Design the pivot of a prosthetic finger's knuckle. Measured from the joint's middle plane, it passes through two stainless leaves, each from 0.9 to 3 mm out and bored 3.00 mm, and through the nylon cheeks of the finger segment, from 3.3 to about 8.9 mm out, whose 3.08 mm bores end in a shallow dish at 8.1 mm. A cord quadrant floats between the leaves and lies against it with an open half-round notch, 3.2 mm across. The segment swings 90° several hundred times a day, unlubricated and often damp, while the leaves stand still. A push on the fingertip can load the joint with about 550 N. It goes in from one side after everything else is in place, must not creep out, and 1,200 are needed a year.

Wear should fall on one smooth pair of surfaces, so the axle stays fast in the steel and the nylon turns on it. It is 420 stainless, hardened and ground to 2.99 mm, and 18 mm long to reach across both cheeks.

A straight knurl 1.8 mm long, standing to 3.08 mm, bites into one leaf and keeps the axle from turning or creeping out. The other leaf gets a slip fit, so the pin can be pressed in from one side. The knurl is no larger than the bore in the nylon and passes it on the way in. Tapered ends and a lead before the knurl guide it through the stack.

Shear is low: 550 N over two sections of 7 mm² is 39 MPa. The length is there for the nylon, which needs the bearing area.

The model, in CadQuery:

```python
"""Knuckle axle."""

import cadquery as cq

FORK_W = 6
AXLE_D = 3
TIP_AXLE_D = 2.5
PIN_D = 2
PIN_SLIP, KNURL, KNURL_L = 0.01, 0.08, 1.8  # a pin slips through one leaf, and its straight knurl bites into the other
PINS = {  # diameter, length
    "Thumb axle": (AXLE_D, 20), "Knuckle axle": (AXLE_D, 18),
    "Thumb tip axle": (TIP_AXLE_D, 15.2), "Middle axle": (TIP_AXLE_D, 12.8), "Link pin": (PIN_D, FORK_W),
}


def pin_profile(d, length):
    """Radius and height along a pivot pin, from the end that goes in first. The knurl stands in the fork's near leaf."""
    r, crest, end, lead = (d - PIN_SLIP) / 2, (d + KNURL) / 2, length / 2, d / 10
    start = FORK_W / 2 - KNURL_L
    journal = [(crest, FORK_W / 2), (r, FORK_W / 2 + lead), (r, end - lead)] if length > FORK_W else [(crest, end - lead)]
    return [(r - lead, -end), (r, lead - end), (r, start - lead), (crest, start), *journal, (r - lead, end)]


def make_pivot_pin(d, length):
    return (
        cq.Workplane("XZ")
        .polyline([(0, -length / 2), *pin_profile(d, length), (0, length / 2)])
        .close()
        .revolve(360, (0, 0, 0), (0, 1, 0))
    )


result = make_pivot_pin(*PINS["Knuckle axle"])
```
